A toy is worn on a wide loop that lets the hand through but hangs loose on the wrist. A second piece has to close under the wrist and take up the slack, for girths of 135 to 150 mm.

The loop's upper part is a flexible band, 7.4 mm thick. It offers two cross axles, 71.9 mm apart, with 80 mm of band between them along its middle. Both can be moved towards the top in steps of 8 mm, as far as 16 mm from it along the band. The axles are 4.7 mm across with 1.8 mm arms, and stand 8 mm out of the band's edge on the side towards the hand. In the widest setting, one arm of each leans 53° from the line between them, mirrored left to right.

It may carry 10 N, lies against a child's skin, and is plugged in by hand while worn. It can't be shaped after moulding. 20,000 a year.

The strap must be soft, hold axles and follow a wrist, so it is a TPU row of 15 beads, 8 mm apart. Its 112 mm and the band's 80 mm make 192 mm along the middle. Less π × 7.4 mm for the thickness, that closes round 169 mm. Moving each end by up to three steps takes up 48 mm, down to 121 mm, so the range covers 135 to 150 mm with room at both ends.

It is moulded as a curve that hangs 31 mm below the axles, so it lies round the wrist without pressing to straighten. The end holes are turned to 53° to match the axles. In tighter settings the necks, about 2.2 mm wide, bend to suit.

Cross holes 0.1 mm under size grip the axles. A pull of 10 N puts 0.6 MPa on a neck. Rims are rounded by 0.3 mm for the skin.

The model, in CadQuery:

```python
"""Wrist strap."""

import math
from itertools import accumulate
import cadquery as cq

pitch = 8
thick = 7.8                         # of a strip or beam
width = 7.4                         # of a beam, and across a bead
hole_d = 4.9
play = 0.2                          # of every running fit; it comes off the shaft
axle_d = hole_d - play
axle_arm = 1.8
grip = 0.1                          # a strip's cross hole is so much under the axle on its arms
cross_root_r = 0.6
draft = 0.6
edge_r = 0.3
notch_r = 0.7                       # between two beads; it leaves a neck of 2.3
wrist_half = [3, 8, 18, 31, 46, 60, 68, 69, 72, 85, 103, 127, 146, 166, 175, 177]
strap_half = [5, 12, 22, 34, 50, 72, 101]                           # from under the wrist up
strap_bead = 5


def step_to(point, heading, length=pitch):
    return point[0] + length * math.cos(math.radians(heading)), point[1] + length * math.sin(math.radians(heading))


def heading_of(a, b):
    return math.degrees(math.atan2(b[1] - a[1], b[0] - a[0]))


def row(start, headings, crosses=None):
    """The beads of a strip as (x, y, angle of the cross hole). A cross lies evenly between its necks, unless crosses names its angle."""
    centres = accumulate(headings, step_to, initial=start[:2])
    sides = [headings[0], *headings, headings[-1]]
    return [(*c, (crosses or {}).get(k, (sides[k] + sides[k + 1]) / 2)) for k, c in enumerate(centres)]


def mirrored_row(beads):
    return [(-x, y, 180 - angle) for x, y, angle in beads]


wrist_right = row((0, 0), [-h for h in wrist_half], {0: 0, 1: 0})
strap_right = row((0, 0), strap_half, {0: 0, len(strap_half): wrist_right[strap_bead][2]})
strap_beads = mirrored_row(strap_right[:0:-1]) + strap_right


def cross_prism(across, arm, root_r):
    return (
        cq.Workplane("XY")
        .rect(2 * across, arm)
        .extrude(thick)
        .union(cq.Workplane("XY").rect(arm, 2 * across).extrude(thick))
        .edges("|Z")
        .edges(cq.selectors.BoxSelector((-arm, -arm, 0), (arm, arm, thick)))
        .fillet(root_r)
        .intersect(cq.Workplane("XY").circle(across / 2).extrude(thick))
    )


cross_hole = cross_prism(axle_d - grip, axle_arm - grip, cross_root_r)


def bead_outline(beads, z):
    """Round beads, with a round notch on each side of every neck. The draft narrows them with the height z."""
    reach = width / 2 + notch_r
    radius = width / 2 - z * math.tan(math.radians(draft))
    spread = math.degrees(math.acos(pitch / 2 / reach))
    rim = beads + beads[-2:0:-1]
    points = []
    for before, bead, after in zip(rim[-1:] + rim, rim, rim[1:] + rim[:1]):
        arrive, leave = heading_of(bead, before) + spread, heading_of(bead, after) - spread
        points += [step_to(bead, a, radius) for a in (arrive, arrive + (leave - arrive) % 360 / 2, leave)]
        points.append(step_to(step_to(bead, leave, reach), leave + spread + 90, reach - radius))
    outline = cq.Workplane("XY", origin=(0, 0, z)).moveTo(*points[0])
    for middle, end in zip(points[1::2], points[2::2] + points[:1]):
        outline = outline.threePointArc(middle, end)
    return outline.close().val()


beads = strap_beads

outlines = [bead_outline(beads, z) for z in (0, thick)]
crosses = (
    cq.Workplane("XY")
    .pushPoints([cq.Location((x, y, 0), (0, 0, 1), angle) for x, y, angle in beads])
    .eachpoint(lambda place: cross_hole.val().moved(place))
)

result = (
    cq.Workplane(obj=cq.Solid.makeLoft(outlines, True))
    .faces("<Z or >Z")
    .edges()
    .fillet(edge_r)
    .cut(crosses, clean=False)
)
```
